- The wall parts a robot's chain bay from its middle bay; it holds a gearbox and two inner axle bearings.
- Datum: ground under the robot's middle; x fore and aft, z up. Inner face 178 mm from the centre plane.
- Gearbox on the inner face at x -64, z 248: 80 mm pilot, four M6 on the diagonals of a 100 mm circle.
- Its shaft takes a chain pull of 3,785 N along x, 43 mm outside that face, and 108 N m.
- Axles at x ±352.5, z 203, with 25 mm turning sleeves; M10 bearing studs 45 mm either side. They slide 3 mm inward, 13 mm outward.
- Tub floor at z 162.5, with slots for locating tabs at x ±300; its ends rise at 60° from x ±420.
- Two cross members meet the inner face at x ±165 to ±190, tops at z 320.
- Chains reach z 283; the outer wall is 73 mm away. Hands must reach the chains from the middle bay.
- Yearly need: 120.

The overhung chain pull governs: 3,785 N x 43 mm = 163 N m, twisting the wall about an upright axis. A flat plate is weak that way, so I use 6 mm 5052-H32 and fold a flange outward along the top, over the gearbox. With the wall's thickness the flange is 40 mm deep. Its stiffness, 6 x 40³ / 12 = 32,000 mm⁴, is eleven times that of the 160 mm high plate alone. It is 312 mm long, nearly the distance from one cross member to the other, and lies above the chains. The inside bend radius is 9 mm.

Laser cutting gives the 80.4 mm gearbox bore, the clinch-nut holes and the sliding slots in one setting, so the shafts' heights come from the cut. Two large rounded openings let hands through to the chains. Beyond the gearbox the wall steps down to z 250, still above the bearings. Two tabs locate it in the floor for welding.

The part in build123d (millimetres):

```python
"""Inner wall. Bounds the chain bay, and carries gearbox and inner bearings. Its flange leads the chains' overhung pull to the cross members.

Drawn flat: x is the brief's x, y is the height above the ground, and z points outward from the outer face, 184 mm from the robot's centre plane; the inner face is at z = -6.
"""

from math import cos, radians, sin, tan
from build123d import *

T_DRIVE = 6
T_TUB = 2.5
T_BODY = 2
CLINCH = {4: (5.4, 7.9, 2), 5: (6.4, 8.7, 2), 6: (8.7, 11, 4)}  # hole, body, height
FOAM_GAP = 4
WHEELBASE = 705
TYRE_D = 406
AXLE_Z = TYRE_D / 2
TUB_X = 495
TUB_Z = 160
KNEE_Z = 290
UNDERCUT = 60
DECK_Z = 500
TUB_TOP, FLOOR_Z = DECK_Z - T_BODY - FOAM_GAP, TUB_Z + T_TUB
FLOOR_X = TUB_X - (KNEE_Z - TUB_Z) / tan(radians(UNDERCUT))
WALL_TOP, WALL_LOW, WALL_STEP = 322, 250, (200, 270)  # a wall steps down toward the axles
WALL_FLANGE, WALL_BEND = (312, 34), 9  # length and depth of the flange that stiffens it over the gearbox, and its inside radius
HAND_HOLES = [((-197, 228), (84, 76)), ((130, 232), (170, 90))]  # middle and size
TAB_X = 300
TAB_W = 30
BEARING_PITCH = 90
AXLE_HOLE = 28
AXLE_TRAVEL, STUD_SLOT = (-3, 13), 10.5  # an axle slides in to close its chain, and out as that wears; the whole travel takes up more than two links
MOTOR_X, MOTOR_Z = -64, 248
GEAR_D = 80
GEAR_PCD = 100


def folded(face, at, heading, angle):
    """The plane of a flange that leaves `face` at `at` toward `heading`: x along the fold, y away from it."""
    return Plane(face.location * Pos(*at) * Rot(Z=heading - 90) * Rot(X=-angle))


def flange(face, at, heading, width, angle, outline, t, corner=0, relief=2, inside=None):
    """Edge flange with bend reliefs. Sizes go to the sharp corner of `face`, behind which the metal lies; a positive
    angle folds away from the viewer. outline: a depth, or the flange's corners. Returns the flange's plane."""
    edge, leaf = folded(face, at, heading, 0), folded(face, at, heading, angle)
    radius = (inside or t) + t if angle > 0 else -(inside or t)
    setback = radius * tan(radians(angle / 2))
    with BuildSketch(edge) as room:
        with Locations((0, -setback)):
            Rectangle(width, setback + 5, align=(Align.CENTER, Align.MIN))
        with Locations(*[(s * (width + relief) / 2, -setback - t) for s in (-1, 1)]):
            Rectangle(relief, setback + t + 5, align=(Align.CENTER, Align.MIN))
    extrude(room.sketch, -t, mode=Mode.SUBTRACT)
    with BuildSketch(folded(edge, (0, -setback), 90, -90)) as section:
        Rectangle(width, t, align=(Align.CENTER, Align.MAX))
    revolve(section.sketch, Axis(edge.from_local_coords((0, -setback, -radius)), edge.x_dir * (-1 if angle > 0 else 1)), abs(angle))
    with BuildSketch(leaf) as shape:
        if isinstance(outline, list):
            Polygon(*outline, align=None)
        else:
            Rectangle(width, outline, align=(Align.CENTER, Align.MIN))
        if corner:
            fillet([v for v in shape.vertices() if v.Y > setback + 2 * corner], corner)
        with Locations((0, setback)):
            Rectangle(4 * width, 2 * setback + 1, align=(Align.CENTER, Align.MAX), mode=Mode.SUBTRACT)
    extrude(shape.sketch, -t, dir=leaf.z_dir)
    return leaf


def mirrored(*points):
    """An outline that is symmetric about y, from its right half."""
    return [*points, *[(-x, y) for x, y in reversed(points) if x]]


def square(pitch_d):
    """Four points on the diagonals of a pitch circle."""
    return [(pitch_d / 2 * cos(radians(a)), pitch_d / 2 * sin(radians(a))) for a in (45, 135, 225, 315)]


def bearing_slots():
    """Slots for both axles and their bearings' studs, in the sketch of a wall."""
    low, high = AXLE_TRAVEL
    with GridLocations(WHEELBASE + low + high, 0, 2, 1), Locations((0, AXLE_Z)):
        SlotCenterToCenter(high - low, AXLE_HOLE, mode=Mode.SUBTRACT)
        with Locations(*BEARING_STUDS):
            SlotCenterToCenter(high - low, STUD_SLOT, mode=Mode.SUBTRACT)


TUB_OUTLINE = mirrored((FLOOR_X, TUB_Z), (TUB_X, KNEE_Z), (TUB_X, TUB_TOP))
BEARING_STUDS = [(s * BEARING_PITCH / 2, 0) for s in (-1, 1)]
GEAR_BOLTS = [(MOTOR_X + x, MOTOR_Z + z) for x, z in square(GEAR_PCD)]

length, depth = WALL_FLANGE
with BuildPart() as wall:
    with BuildSketch() as blank:
        Polygon(*TUB_OUTLINE, align=None)
        offset(amount=-T_TUB, kind=Kind.INTERSECTION)
        fillet(blank.vertices(), 10)
        Polygon(*mirrored((TUB_X, 0), (TUB_X, WALL_LOW), (WALL_STEP[1], WALL_LOW), (WALL_STEP[0], WALL_TOP)), align=None, mode=Mode.INTERSECT)
        with Locations((-TAB_X, FLOOR_Z), (TAB_X, FLOOR_Z)):
            Rectangle(TAB_W, 2 * T_TUB)
        bearing_slots()
        with Locations((MOTOR_X, MOTOR_Z)):
            Circle(GEAR_D / 2 + 0.2, mode=Mode.SUBTRACT)
        with Locations(*GEAR_BOLTS):
            Circle(CLINCH[6][0] / 2, mode=Mode.SUBTRACT)
        for middle, size in HAND_HOLES:
            with Locations(middle):
                SlotOverall(*size, mode=Mode.SUBTRACT)
    extrude(amount=-T_DRIVE)
    flange(Plane.XY, (0, WALL_TOP), 90, length, -90, depth, T_DRIVE, relief=T_DRIVE, inside=WALL_BEND)

result = wall.part
```
